- One sheet of a permanent-magnet rotor's core. The stack carries the magnets' flux and passes 28 N m of peak torque to the shaft.
- Datum: the shaft axis.
- Shaft seat: 36.05 mm across; the core is shrunk onto it.
- Eight arc magnets surround each of the core's three packets and turn with it, 24 in all. On the sheet they are centred at 0°, 45° and so on. Each spans 38°, with an inner radius of 30.55 mm and an outer radius of 34 mm. They are bonded on and must be kept evenly spaced.
- Field under a magnet: up to 1 T, steady as seen from the rotor.
- The core is 105 mm long, in three equal packets, each turned 5° against the last. Sheets must line up in a stacking jig.
- Speed: up to 4,500 rpm.
- 6,000 motors a year.

The rotor sees a nearly steady field, so 0.5 mm M400-50A is thin enough; 210 sheets make the 105 mm. That is 1.26 million a year, work for a progressive die. The strip is already varnished, so the sheets bake into a solid core.

The sheet is a ring of 61 mm outside and 36 mm bore. Half a magnet's flux, 1 T over 11.3 mm of arc, turns along the ring between two magnets. It has 12.5 mm of iron there, so about 0.9 T.

Eight ribs, 3 mm wide and 1.5 mm high, stand between the magnets. They leave about 0.36 mm at each side, which spaces the magnets while the adhesive sets.

Four 4 mm holes on a 48 mm circle take the jig's pins. They lie behind the middles of magnets, where the flux divides and the ring carries least of it. The 0.05 mm shrink on the shaft carries the torque, so the bore needs no keyway.

The model, in CadQuery:

```python
"""Rotor lamination."""

import cadquery as cq

ROTOR_SHEET = 0.5
POLES = 8
CORE_D, CORE_BORE, CORE_HOLE, CORE_HOLE_PCD = 61, 36, 4, 48
RIB_W, RIB_H, RIB_R = 3, 1.5, 0.5

ribs = (  # ribs between the magnets
    cq.Workplane("XY")
    .polarArray(CORE_D / 2, 180 / POLES, 360, POLES)
    .rect(2 * RIB_H, RIB_W)
    .extrude(ROTOR_SHEET)
    .edges("|Z")
    .fillet(RIB_R)
)

lamination = (
    cq.Workplane("XY")
    .circle(CORE_D / 2)
    .circle(CORE_BORE / 2)
    .polarArray(CORE_HOLE_PCD / 2, 0, 360, 4)  # for the stacking jig's pins
    .circle(CORE_HOLE / 2)
    .extrude(ROTOR_SHEET)
    .union(ribs)
)

result = lamination
```
